- Four of these hold an air cylinder together, so 1,200 are needed a year.
- Stack between the nuts, from the front: plate 12.7 mm, head 42, tube 442.7, cap 36; 533.4 in all.
- Nuts: 1/2-20 UNF, 11.1 mm thick, one at each end, tightened to 50 N m.
- Holes through plate, head and cap: 13.1 mm, their centres 73.6 mm from the cylinder's axis. The tube is 133.35 mm outside.
- Air adds up to 5.45 kN of pull to each, twelve times a minute.
- Position switches clamp to the exposed length with brackets for 1/2 in tie rods.
- Indoor air, dusty.

At 50 N m the nut puts about 19.7 kN into the rod. Adding all the air load gives 25.1 kN on the thread's 103 mm², or 244 MPa. Drawn 42CrMo4 bar yielding at 690 MPa carries that with room for fatigue.

The bar is drawn to the thread's pitch diameter, 11.9 mm. Threads can then be rolled straight onto it, and the long shank needs no turning. Rolling also leaves the roots compressed, which helps under a pulsing load. The shank passes the tube with 1 mm to spare, the thread with 0.6 mm. Switch brackets must close down to 11.9 mm, which is to be tested.

Length is 559.6 mm: the stack, two nuts and 2 mm past each. The threads, 73.8 mm at the front and 55.1 mm at the rear, run through the covers and 6 mm beyond. Ends are chamfered 1 mm to start the nuts, and zinc plating keeps off rust.

The part in build123d (millimetres):

```python
"""Tie rod."""

from build123d import *

inch = 25.4
over_covers = 20.5 * inch
head_t = 42
cap_t = 36
plate_t = inch / 2
tie_thread = inch / 2
tie_shank = 15 / 32 * inch
tie_chamfer = 1
tie_past_nut = 2
tie_thread_shows = 6
nut_t = 7 / 16 * inch
tie_start = -plate_t - nut_t - tie_past_nut
tie_length = over_covers + nut_t + tie_past_nut - tie_start
tie_front_thread = head_t + tie_thread_shows - tie_start
tie_rear_thread = tie_thread_shows + cap_t + nut_t + tie_past_nut
UP = (Align.CENTER, Align.CENTER, Align.MIN)


def rim(part, d, z):
    """The round edges of diameter d that lie at height z."""
    return [e for e in part.edges().filter_by(GeomType.CIRCLE) if abs(2 * e.radius - d) < 0.01 and abs(e.arc_center.Z - z) < 0.01]


with BuildPart() as tie:
    Cylinder(tie_shank / 2, tie_length, align=UP)
    Cylinder(tie_thread / 2, tie_front_thread, align=UP)
    with Locations((0, 0, tie_length - tie_rear_thread)):
        Cylinder(tie_thread / 2, tie_rear_thread, align=UP)
    chamfer(rim(tie, tie_thread, 0) + rim(tie, tie_thread, tie_length), tie_chamfer)

result = tie.part
```
